Each side of a pipe crawler's folding carrying handle pivots on one of these; 400 a year.

- Datum: the pivot axis and the side cover's outer face.
- Cover: M4 screws pass into the hull 15 mm ahead of and behind the pivot, 34 below it. The cover's face is flat only up to 29 below the pivot.
- Handle: a flat bar 16 mm high, lying 7 to 13 mm out from the cover. It turns on a bush with a 10 mm pilot, 1.5 long, held by an M6 screw. Folded, it lies backward on a rest, rising 2°. It swings up through 90°, so upright it leans 2° forward; its tail then reaches 16 below the pivot, and there it must stop.
- A wheel turns 9 mm out from the cover. It sweeps 69 mm about a point 67 ahead of and 70 below the pivot.
- Loads: 280 N upward with a jerk; 5 N m against the stop.
- Sewage, left and right sides.

With the wheel only 9 mm from the cover, the lug has to be a flat plate with nothing proud of it there. I use 6 mm stainless 304 with countersunk screws, which leaves 3 mm to the wheel.

The outline is laser cut. It is 46 mm wide at the screws and tapers to a rounded top, 13 mm above the pivot. Bush seat, M6 thread and stop holes follow in one set-up on the mill, so the stop stands correctly to the pivot.

The stop is an 8 mm pin pressed into a 7.97 mm hole, 12.4 mm beside the pivot and 12.1 below. The handle's tail meets it when upright. It lies 12.5 mm down the leaning bar, so the pin takes 5 / 0.0125 = 400 N. The bar's middle is 7 mm out from the plate's middle, so the pin also tips in its hole: the pressure at the hole's mouth is 400 / (8 × 6) + 6 × 400 × 7 / (8 × 6²) = 67 MPa, about a third of the 210 MPa at which 304 yields.

There are two such holes, mirrored, and only one gets a pin. That lets the same plate serve left and right.

The model, in FreeCAD:

```python
"""Handle lug."""

import FreeCAD as App
import Part
from FreeCAD import Vector

UP = Vector(0, 0, 1)
BOTH = (1, -1)
CLEAR = {2: 2.4, 2.5: 2.9, 3: 3.4, 4: 4.5, 5: 5.5, 6: 6.6, 8: 9}  # ISO 273
SUNK_HEAD = 2.24  # ISO 10642: head over thread
PIN_PRESS = 0.03


def countersunk(thread, depth, x, y):
    r, sink_r = CLEAR[thread] / 2, SUNK_HEAD * thread / 2
    sink_depth = sink_r - r
    hole = Part.makeCylinder(r, depth, Vector(x, y, 0))
    sink = Part.makeCone(r, sink_r, sink_depth, Vector(x, y, depth - sink_depth))
    return hole.fuse(sink)


TYRE_R = 100
AXLE_Z = TYRE_R
LUG_SCREWS = [(52, 36), (82, 36)]
HANDLE_PIVOT = (67, 170)
HANDLE_REST = 2
HANDLE_BUSH_D = 10
HANDLE_STOP = 12
STOP_D = 8
LUG_T, HANDLE_LUG_R, HANDLE_LUG_W, HANDLE_LUG_BOTTOM = 6, 13, 46, 129
STOP_AT = App.Rotation(UP, HANDLE_REST).multVec(Vector(HANDLE_STOP, -HANDLE_STOP - 0.5, 0))  # met when upright; folded, the handle lies on its rest
BUSH_PILOT = 1.5

bottom = HANDLE_LUG_BOTTOM - HANDLE_PIVOT[1]
half = [(HANDLE_LUG_W / 2, bottom), (HANDLE_LUG_W / 2, -HANDLE_STOP), (HANDLE_LUG_R - 3, HANDLE_LUG_R)]
points = [Vector(x, y, 0) for x, y in half + [(-x, y) for x, y in half[::-1]]]
plate = Part.Face(Part.makePolygon(points + points[:1]))
lug = plate.extrude(UP * LUG_T)
lug = lug.makeFillet(5, [e for e in lug.Edges if e.BoundBox.ZLength > LUG_T / 2])

# screws
holes = [countersunk(4, LUG_T, y - HANDLE_PIVOT[0], AXLE_Z + z - HANDLE_PIVOT[1]) for y, z in LUG_SCREWS]
# bush seat
seat_depth = BUSH_PILOT + 0.1
holes.append(Part.makeCylinder(HANDLE_BUSH_D / 2, seat_depth, Vector(0, 0, LUG_T - seat_depth)))
# pivot
holes.append(Part.makeCylinder(6 / 2, LUG_T))
# stop
for side in BOTH:
    holes.append(Part.makeCylinder((STOP_D - PIN_PRESS) / 2, LUG_T, Vector(side * STOP_AT.x, STOP_AT.y, 0)))

for hole in holes:
    lug = lug.cut(hole)

result = lug.removeSplitter()
Part.show(result)
```
